An emergency stop button sits on each flank of an outdoor machine, 120 a year. The hull there is 12 mm plate with a 48 mm opening, and has an M6 thread 34 mm to either side of the opening's centre. The button is a standard one for a 22 mm hole, with a 40 mm mushroom head, a 29.5 mm collar in front and a thin nut behind; its contacts need a 43 mm circle to pass. Provide what holds the button there and covers the opening, so that the button can be taken out from outside with its contacts on. People will hit it with the flat of the hand.

The button's thread is made for thin panels, and the hull is 12 mm thick. So the button gets its own small plate, and the hull keeps a plain opening that the contacts can pass.

The plate is 2 mm DC01, laser-cut and painted. It measures 90 × 56 mm with 10 mm corners. Across its width it overlaps the 48 mm opening by 4 mm on each side, which closes it and gives the plate a seat when someone strikes the button.

A 22.3 mm hole in the middle takes the button. Two 6.6 mm holes, 34 mm either side, take the M6 screws; their heads stay clear of the mushroom, so a socket reaches them with the button in place. Two screws undone, the whole switch comes out on its plate.

CAD program (CadQuery, mm):

```python
"""Stop plate."""

import cadquery as cq

CLEAR = {3: 3.4, 4: 4.5, 5: 5.5, 6: 6.6, 8: 9, 10: 11, 12: 13.5, 16: 17.5}  # clearance holes
PANEL_T = 2
STOP_PLATE_L = 90
STOP_PLATE_H = 56
STOP_PLATE_BOLTS = [(-34, 0), (34, 0)]


plate = (
    cq.Workplane("XY")
    .box(STOP_PLATE_L, STOP_PLATE_H, PANEL_T, centered=(True, True, False))
    .translate((0, 0, -PANEL_T))
    .edges("|Z")
    .fillet(10)
)
plate = (
    plate.cut(
        cq.Workplane("XY")
        .pushPoints(STOP_PLATE_BOLTS)
        .circle(CLEAR[6] / 2)
        .extrude(-PANEL_T)
    )
    .cut(cq.Workplane("XY").circle(22.3 / 2).extrude(-PANEL_T))
)

result = plate
```
